One link of a foundry manipulator starts as a single square tube and ends as two flat bars. A pair of these parts, one on each of two opposite faces of the tube, passes the force across. The tube is 100 × 100 × 8 mm with 16 mm corner radii. Measured from its axis, the bars run from 120 to 145 mm on each side; they are 100 mm deep, level with the tube's faces, and lie beside it for 140 mm. With the lifting cylinder stalled, 133 kN runs along the link. We need 24 a year.

Tube and bars are level, so a flat plate can lie on all three. I laser-cut it from S355 at 270 × 140 mm, along the whole overlap. Out to the bars' outer faces it would be 290 mm wide, but then its square edges would end flush with them and leave no step for a fillet. At 270 mm it lies on 15 mm of each bar, and the outer 10 mm stays free for a seam along the whole 140 mm.

Two plates and two bars share the force, so each plate passes 133 / 4 = 33 kN to each bar. From the tube's side to the bar's middle is 82.5 mm, which bends the plate in its plane with 2.7 kNm. At 15 mm thick it has 15 × 140² / 6 = 49,000 mm³, so the stress is 56 MPa. I keep it that low because the load comes and goes with every lift, and the welds feel it first.

A 56 mm hole in the middle takes a plug weld to the tube. It stays inside the 68 mm flat between the tube's rounded corners.

CAD program (CadQuery, mm):

```python
"""Front cross plate."""

import cadquery as cq

FORK_T = 25
FRONT_CROSS = (880, 1020)
FRONT_CROSS_T = 15
FRONT_BAR_Y = 120
SEAM_STEP = 10  # of each bar's edge, left free for a fillet weld

length = FRONT_CROSS[1] - FRONT_CROSS[0]
result = (
    cq.Workplane("XY", origin=(length / 2, 0, 0))
    .rect(length, 2 * (FRONT_BAR_Y + FORK_T - SEAM_STEP))
    .circle(56 / 2)  # plug weld
    .extrude(FRONT_CROSS_T)
)
```
